A microplate sealer's case needs its left wall. The steel roof ends on that side in a short leg, to which the wall is joined for good. Positions are from the centre line (x), the machine's front (y) and the bench (z).

- Roof leg: 1 mm thick, outer face at x −85, y 52.3 to 262, lower edge at z 310, flat inside up to z 323; the outer faces must end up flush
- M3 threads behind the wall, at x −84: y 75, 205, 335 at z 16; y 355 at z 108 and 222; y 58 at z 140 and 280
- Bezel: rear edge y 52, inner face x −86 with 1.5 mm foam, corner curve from z 314 up; the wall enters nearly 8 mm
- Rear panel: outer face at y 366 up to z 237.7, then sloping to y 262, z 325
- Cooling air enters level with the press head, y 67 to 157, z 213 to 280, but no finger
- 1,000 a year, wiped with 70 % ethanol

To lie behind the roof's leg and still finish flush with it, the wall has to step inward by its own thickness. It is 1 mm DC01 steel, laser-cut, with two shallow 10° bends that make a 1 mm joggle.

Above the joggle a flat strip overlaps the leg by 12 mm, which gives room for a row of spot welds. The strip ends at z 322, clear of the roof's bend. The joggle starts 0.5 mm below the leg's edge, so the two don't collide. Powder coat goes on after welding, because spot welds need bare steel.

The front edge carries a tongue 8 mm long, from z 14 to 300. It presses on the bezel's foam and stops below the corner curve. The back edge follows the rear panel's slope.

Twelve slots of 3 x 36 mm, centred at z 254, let air in across the head. Seven 3.6 mm holes match the M3 threads.

The model, in build123d:

```python
"""Cover side."""

from math import radians, tan
from build123d import *

def grid(xs, ys):
    return [(x, y) for x in xs for y in ys]


WIDTH = 178
DEPTH = 371
BEZEL_Y = 52
SKIRT_Z = 10
CASE_W, CASE_TOP, TOP_END, COVER_T = 170, 326, 262, 1
BEND_R = 2
BACK_Y = 366
BACK_SLOPE = 40
INSIDE_X = CASE_W / 2 - COVER_T
KNEE_Z = CASE_TOP - COVER_T - (BACK_Y - TOP_END) * tan(radians(BACK_SLOPE))
SEAM_Z = SKIRT_Z + 6
COVER_Y = BEZEL_Y + 0.3
SHOULDER_Z = CASE_TOP - 4
LAP = 8
TONGUE_Z = (14, 300)
LEG_Z = CASE_TOP - 16
JOGGLE = 10
SIDE_SCREWS, FLANGE_SCREWS, FRONT_SCREWS = grid((75, 205, 335), [SEAM_Z]), grid([BACK_Y - 11], (108, 222)), grid([58], (140, 280))
COVER_SCREWS = SIDE_SCREWS + FLANGE_SCREWS + FRONT_SCREWS
VENTS, VENT = grid(range(76, 165, 8), [254]), (3, 36)  # the fan draws its air across the head
CUT = Mode.SUBTRACT


def folded(points, t, on, z0, z1):
    """Sheet bent along a line of corners; the metal lies to the left of the line."""
    with BuildSketch(on.offset(z0)) as section:
        with BuildLine():
            Polyline(*points)
            offset(amount=t, side=Side.LEFT, kind=Kind.INTERSECTION)
        make_face()
        for before, corner, after in zip(points, points[1:], points[2:]):
            left = (Vector(corner) - Vector(before)).cross(Vector(after) - Vector(corner)).Z > 0
            fillet(section.vertices().sort_by_distance(corner)[1], BEND_R + t * (not left))
            fillet(section.vertices().sort_by_distance(corner)[0], BEND_R + t * left)
    extrude(section.sketch, z1 - z0, dir=on.z_dir)


def side_outline():
    """A side wall with its vents; the tongue in front goes into the bezel."""
    ridge = BACK_Y - (SHOULDER_Z - KNEE_Z) / tan(radians(BACK_SLOPE))
    with BuildSketch(Plane.YZ) as s:
        Polygon((COVER_Y, SKIRT_Z), (BACK_Y, SKIRT_Z), (BACK_Y, KNEE_Z), (ridge, SHOULDER_Z), (COVER_Y, SHOULDER_Z), align=None)
        with Locations((COVER_Y - LAP, TONGUE_Z[0])):
            Rectangle(LAP, TONGUE_Z[1] - TONGUE_Z[0], align=Align.MIN)
        with Locations(*VENTS):
            SlotOverall(VENT[1], VENT[0], rotation=90, mode=CUT)
        with Locations(*COVER_SCREWS):
            Circle(1.8, mode=CUT)
    return s.sketch


x, z = -CASE_W / 2, LEG_Z - 0.5
with BuildPart() as p:
    folded([(-INSIDE_X, SHOULDER_Z), (-INSIDE_X, z), (x, z - COVER_T / tan(radians(JOGGLE))), (x, SKIRT_Z)], COVER_T, Plane.XZ, -DEPTH, 0)
    extrude(side_outline(), WIDTH, dir=(-1, 0, 0), mode=Mode.INTERSECT)

result = p.part
```
